This is the outer shell of a vacuum oven's door, about 9 kg complete, through which people watch three trays at up to 220 °C and which its own rising draught must keep cool to the touch; 600 a year. From the chamber's axis, the door reaches 217.6 mm to each side, 217 mm up and 207 mm down, and the shelf tops lie from 90 mm below to 28 mm above; a 228 mm square pane sits behind the face on pads with a 203 mm opening, a 16 mm latch body with 14 mm flats sits 181 mm to the left, its 18 mm pawl hub entering from behind, and M6 hinge screws enter the right edge 41.5 mm behind the face, 192.3 and 153.8 mm below and 155.3 and 193.8 mm above. A liner closes the back, 51 mm behind the face, with 3.5 mm tapping screws 190.1 mm to each side (144 mm below, 154 above) and 100 mm to each side (179.5 below, 189.5 above).

A 9 kg door loads its shell lightly, so it needs stiffness more than strength: 1.21 mm mild steel, laser-cut, folded into a pan and powder coated.

The window is 197 mm square, so it reaches 98 mm above and below the axis and shows every shelf top, while its edge hides the pads. Six slots of 102 x 6.35 mm in the floor and six in the top let the draught through.

Lips 34 mm wide carry the liner's screws. At the sides they run the full height; at top and bottom they are 224 mm tabs, which leave room for the brake's punch. The left lip is notched to 11 mm radius for the pawl's hub.

The latch hole has flats, so the body can't turn. The sheet would hold barely one turn of an M6 thread, so the hinge holes are 8.7 mm, for clinch nuts. Edges that hands meet are brushed to a 0.3 mm break.

CAD program (CadQuery, mm):

```python
"""Door pan, lying on its face (z = 0), with the chamber's axis at x = y = 0. Seen from the oven's front, +x is left and +y is up.
X, Y and Z in the names are the oven's own: to the rear from the door's face, to the left from the axis, and up from the bench."""

import cadquery as cq

SIDES = (-1, 1)
SHEET = 1.21
CORNER_RELIEF = 0.8
EDGE_BREAK = 0.3  # brushed onto the cut edges that a hand meets, on panels too large to tumble
BRUSHED_GAP = 0.35  # in the door's corners, where two such edges meet
CLINCH = {3: (4.2, 6.3, 1.5), 4: (5.4, 7.9, 2), 5: (6.4, 8.7, 2), 6: (8.7, 11, 4)}  # hole, body, high
TAPPING_PILOT = 2.8
BASE_W = 432
TOP_Z, AXIS_Z = 602, 385
LAP_GAP = 0.4  # the door is as wide as the oven's cabinet, which laps over a base BASE_W wide with this gap at each side
FRAME_W = BASE_W + 2 * LAP_GAP
COVER_W = FRAME_W + 2 * SHEET
DOOR_T, DOOR_Z = 51, 178
DOOR_LIP, DOOR_TAB = 34, 224
DOOR_H = TOP_Z - DOOR_Z
DOOR_MID = (TOP_Z + DOOR_Z) / 2 - AXIS_Z
WINDOW, WINDOW_R = 197, 18
DOOR_SLOT, DOOR_SLOT_GRID = (102, 6.35), (127, 19.5, 3, 2)
SEAL_SCREW_INSET, SEAL_SCREW_SPAN = 27.5, 298
TAB_SCREW_SPAN = 200  # at top and bottom the screws stand closer, as the brake's punch leaves only short tabs for them
HINGE_X = 58.5
HINGE_Z = (212, 559.5)
HINGE_SCREW_OUT = 17
HINGE_SCREW_SPAN = 38.5
LATCH_Y = 181
LATCH_BODY = 16
LATCH_FLATS = 14
PAWL_W = 18

ON_FLOOR = (True, True, False)


def corners(wide, high):
    return [(a * wide / 2, b * high / 2) for a in SIDES for b in SIDES]


def channel(wide, deep, long, t):
    """A U along y that stands on z = 0 and opens toward +z."""
    outer = cq.Workplane().box(wide, long, deep, centered=ON_FLOOR).edges("|Y and <Z").fillet(2 * t)
    inner = (
        cq.Workplane(origin=(0, 0, t))
        .box(wide - 2 * t, long, deep - t, centered=ON_FLOOR)
        .edges("|Y and <Z")
        .fillet(t)
    )
    return outer.cut(inner)


def wall_pair(across, along, wall, depth, t, lip, lipped, notch_long, notch_high):
    """The floor with the two walls at the ends of x, and their lips folded inward."""
    bend = 2 * t
    walls = (
        cq.Workplane(origin=(0, 0, bend))
        .rarray(across - t, 1, 2, 1)
        .box(t, wall, depth - bend, centered=ON_FLOOR)
    )
    notches = (
        cq.Workplane(origin=(0, 0, depth))
        .rarray(across - t, 1, 2, 1)
        .box(t, notch_long, 2 * notch_high)
    )
    opening = cq.Workplane(origin=(0, 0, depth)).box(across - 2 * lip, lipped + 2, 4 * t)
    lips = channel(across, depth / 2, lipped, t).mirror("XY").translate((0, 0, depth)).cut(opening)
    return (
        channel(across, depth / 2, along - 2 * (bend + CORNER_RELIEF), t)
        .union(walls)
        .cut(notches)
        .union(lips)
    )


def pan(wide, high, depth, t, lip, tab, gap):
    """A sheet on z = 0 with four walls folded up and closed corners with reliefs.
    The walls at the ends of y have the lip only as a tab, which leaves room for the brake's punch."""
    bend, short = 2 * t, 2 * (t + gap)
    ends = wall_pair(high, wide, wide - short, depth, t, lip, tab, tab + short, bend + t / 2)
    sides = wall_pair(wide, high, high, depth, t, lip, high - short, high, bend)
    return ends.rotate((0, 0, 0), (0, 0, 1), 90).union(sides)


def cut_edges(part, t):
    """Where the cut faces of a sheet piece meet its two sides, but for the small reliefs at its bends.
    Holes for screws, clinch nuts and snap-in parts are drawn after these edges are broken, as they grip by a square edge."""
    cut = part.faces().filter(lambda face: 2 * face.Area() < t * face.outerWire().Length())
    return cut.edges().filter(lambda edge: edge.Length() > 4 * t)


HINGE_SCREW_Z = [z + s * HINGE_SCREW_SPAN / 2 for z in HINGE_Z for s in SIDES]

SEAL_SCREWS = [
    (u, v + DOOR_MID)
    for u, v in corners(COVER_W - 2 * SEAL_SCREW_INSET, SEAL_SCREW_SPAN)
    + corners(TAB_SCREW_SPAN, DOOR_H - 2 * SEAL_SCREW_INSET)
]

part = pan(COVER_W, DOOR_H, DOOR_T, SHEET, DOOR_LIP, DOOR_TAB, BRUSHED_GAP).translate((0, DOOR_MID, 0))

window = cq.Workplane().rect(WINDOW, WINDOW).extrude(SHEET).edges("|Z").fillet(WINDOW_R)
slots = (
    cq.Workplane("XZ", origin=(0, 0, DOOR_T / 2))
    .rarray(*DOOR_SLOT_GRID)
    .slot2D(*DOOR_SLOT)
    .extrude(DOOR_H, both=True)
)
part = part.cut(window).cut(slots)

part = cut_edges(part, SHEET).chamfer(EDGE_BREAK)

latch_hole = (
    cq.Workplane(origin=(LATCH_Y, 0, 0))
    .circle((LATCH_BODY + 0.4) / 2)
    .extrude(SHEET)
    .intersect(
        cq.Workplane(origin=(LATCH_Y, 0, 0)).box(LATCH_FLATS + 0.4, LATCH_BODY + 1.4, 4 * SHEET)
    )
)
hinge_holes = (
    cq.Workplane("YZ", origin=(-FRAME_W / 2, 0, HINGE_X - HINGE_SCREW_OUT))
    .pushPoints([(z - AXIS_Z, 0) for z in HINGE_SCREW_Z])
    .circle(CLINCH[6][0] / 2)
    .extrude(-2 * SHEET)
)
seal_holes = (
    cq.Workplane(origin=(0, 0, DOOR_T))
    .pushPoints(SEAL_SCREWS)
    .circle(TAPPING_PILOT / 2)
    .extrude(-SHEET)
)
# the pawl goes in through this notch
pawl_notch = cq.Workplane(origin=(LATCH_Y, 0, DOOR_T)).circle(PAWL_W / 2 + 2).extrude(-SHEET)

result = part.cut(latch_hole).cut(hinge_holes).cut(seal_holes).cut(pawl_notch)
```
